In a powered elbow brace, this part carries the forearm bar on the gearmotor's shaft and runs in the joint's only bearing. Heights count from the bar's outer face, toward the motor.

- Shaft: 8 mm, 7 mm over its flat. The flat runs from −0.15 to 13.85; above it the shaft is round. The gearbox's boss starts at 14.85.
- Bearing: bore 17, from 5.55 to 12.55; inner ring 19.9 across. It must be held both ways, within 24 mm diameter above it. Its fixed housing, 27.6 across with a 23 mm hole, reaches down to 4.55.
- Forearm bar: 4 mm thick, with a 12 mm centre hole and six countersunk M3 holes evenly spaced on a 22 mm circle, the first 30° from the flat's middle.
- A 5 mm stop pin stands 20 mm from the axis, opposite the flat, and reaches a fixed plate at 5.35 to 9.35.
- Two fixed screw heads, 7.6 across and 17.8 from the axis, reach down to 3.15. The pin stays at least 65° away from them.
- Loads: 6 N m of torque, 9.3 N m of tilting, 300 N on the pin.
- 3,000 a year, indoors.

The torque goes through the shaft's flat. With 13 mm engaged, 6 N m puts about 200 MPa on the flat's edge, so the hub is steel. It is turned from free-cutting bar, its flange is milled and its D-bore broached right through, then it is zinc-plated with the bearing's neck masked: a coat of 5 to 8 µm would add 10 to 16 µm to the neck's diameter and make its light press a heavy one.

The fixed screw heads leave a radius of 14.0, so the flange is 13.5. Only a 9 mm wide tongue reaches out to the stop pin, and it never meets those heads. The flange is 4.2 thick, which gives the M3 screws their thread and leaves room for an M3 set screw against the shaft's flat. It passes under the bearing's housing with 0.35 to spare.

A 19 mm shoulder meets the bearing's inner ring at 5.55. The neck is 17.005 for a light press, and a circlip groove at 12.55 holds the other side. A 12 mm spigot, 3 long, centres the forearm bar. The far end is countersunk, because the shaft turns round again just before the hub ends. A countersink 9.2 across at 45° would touch the round shaft at 13.85 with no gap, and a slightly short flat would jam on it. So it is 10.2 across at the same 45°, which leaves 0.5 there and still 13 mm of the flat's edge engaged.

The model, in CadQuery:

```python
"""Hub."""

import math
import cadquery as cq

BOX_FACE = 59.5  # the gearbox's face; this and the faces worked out from it count from the arm's middle plane
BOX_PAD = 2
SHAFT_D = 8
SHAFT_FLAT = 3
BAR_T = 4
BAR_GAP = 5.35
SPACER_L = 8
PLATE_OUT = BOX_FACE - BOX_PAD - SPACER_L  # outer face of the fixed plate
PLATE_IN = PLATE_OUT - BAR_T
FORE_OUT = PLATE_IN - BAR_GAP  # outer face of the forearm bar
BEARING_W = 7
BEARING_NECK = 17.005
HOUSING_SPIGOT_L = 4.8
HOUSING_LIP = 1
HOUSING_SEAT = HOUSING_LIP - HOUSING_SPIGOT_L  # from the fixed plate's outer face
BEARING_IN = PLATE_OUT + HOUSING_SEAT
HUB_R, HUB_T, HUB_TONGUE = 13.5, 4.2, 9  # the gearbox screws' heads pass its flange with 0.5 to spare
HUB_SHOULDER_D, HUB_SPIGOT_D, HUB_SPIGOT_L = 19, 12, 3
HUB_SEAT = BEARING_IN - FORE_OUT
HUB_GROOVE, HUB_GROOVE_D, HUB_GROOVE_W = HUB_SEAT + BEARING_W, 16.2, 1.1  # DIN 471, 17 x 1
HUB_L = HUB_GROOVE + HUB_GROOVE_W + 0.8
HUB_HOLE_R, HUB_HOLE_ANGLES = 11, range(30, 360, 60)
HUB_SINK, SPIGOT_PLAY, SHAFT_PLAY = 5.1, 0.04, 0.02
SET_SCREW_Z = HUB_T / 2
PIN_R = 20
PIN_SEAT = 4.97


def polar(radius, degrees):
    return radius * math.cos(math.radians(degrees)), radius * math.sin(math.radians(degrees))


HUB_HOLES = [polar(HUB_HOLE_R, angle) for angle in HUB_HOLE_ANGLES]


def hub_flange():
    tongue = cq.Workplane("XY").center(-PIN_R / 2, 0).slot2D(PIN_R + HUB_TONGUE, HUB_TONGUE).extrude(HUB_T)
    return (
        cq.Workplane("XY")
        .circle(HUB_R)
        .extrude(HUB_T)
        .union(tongue)
        .edges("|Z")
        .filter(lambda e: -HUB_R < e.Center().x < 0)
        .fillet(3)
    )


def shaft_outline(plane, play=0):
    """The gearmotor's 8 mm D-shaft."""
    radius, flat = SHAFT_D / 2 + play, SHAFT_FLAT + play
    half = math.sqrt(radius**2 - flat**2)
    return plane.moveTo(flat, -half).threePointArc((-radius, 0), (flat, half)).close()


neck, spigot, groove = BEARING_NECK / 2, (HUB_SPIGOT_D - SPIGOT_PLAY) / 2, HUB_GROOVE_D / 2
below = cq.Workplane("XY", origin=(0, 0, -HUB_L))

hub = (
    cq.Workplane("XZ")
    .polyline([
        (0, -HUB_SPIGOT_L), (spigot - 0.5, -HUB_SPIGOT_L), (spigot, 0.5 - HUB_SPIGOT_L), (spigot, 0),
        (HUB_SHOULDER_D / 2, 0), (HUB_SHOULDER_D / 2, HUB_SEAT),
        (neck, HUB_SEAT), (neck, HUB_GROOVE), (groove, HUB_GROOVE),
        (groove, HUB_GROOVE + HUB_GROOVE_W), (neck, HUB_GROOVE + HUB_GROOVE_W),
        (neck, HUB_L - 0.4), (neck - 0.4, HUB_L),
        (HUB_SINK, HUB_L), (0, HUB_L - HUB_SINK),  # the countersink clears the end of the shaft's flat by 0.5
    ])
    .close()
    .revolve(360, (0, 0, 0), (0, 1, 0))
    .union(hub_flange())
    .cut(shaft_outline(below, SHAFT_PLAY).extrude(2 * HUB_L))
    .cut(below.pushPoints(HUB_HOLES).circle(1.5).extrude(2 * HUB_L))
    .cut(below.pushPoints([(-PIN_R, 0)]).circle(PIN_SEAT / 2).extrude(2 * HUB_L))
    .cut(cq.Workplane("YZ", origin=(0, 0, SET_SCREW_Z)).circle(1.5).extrude(HUB_R + 1))
)

result = hub
```
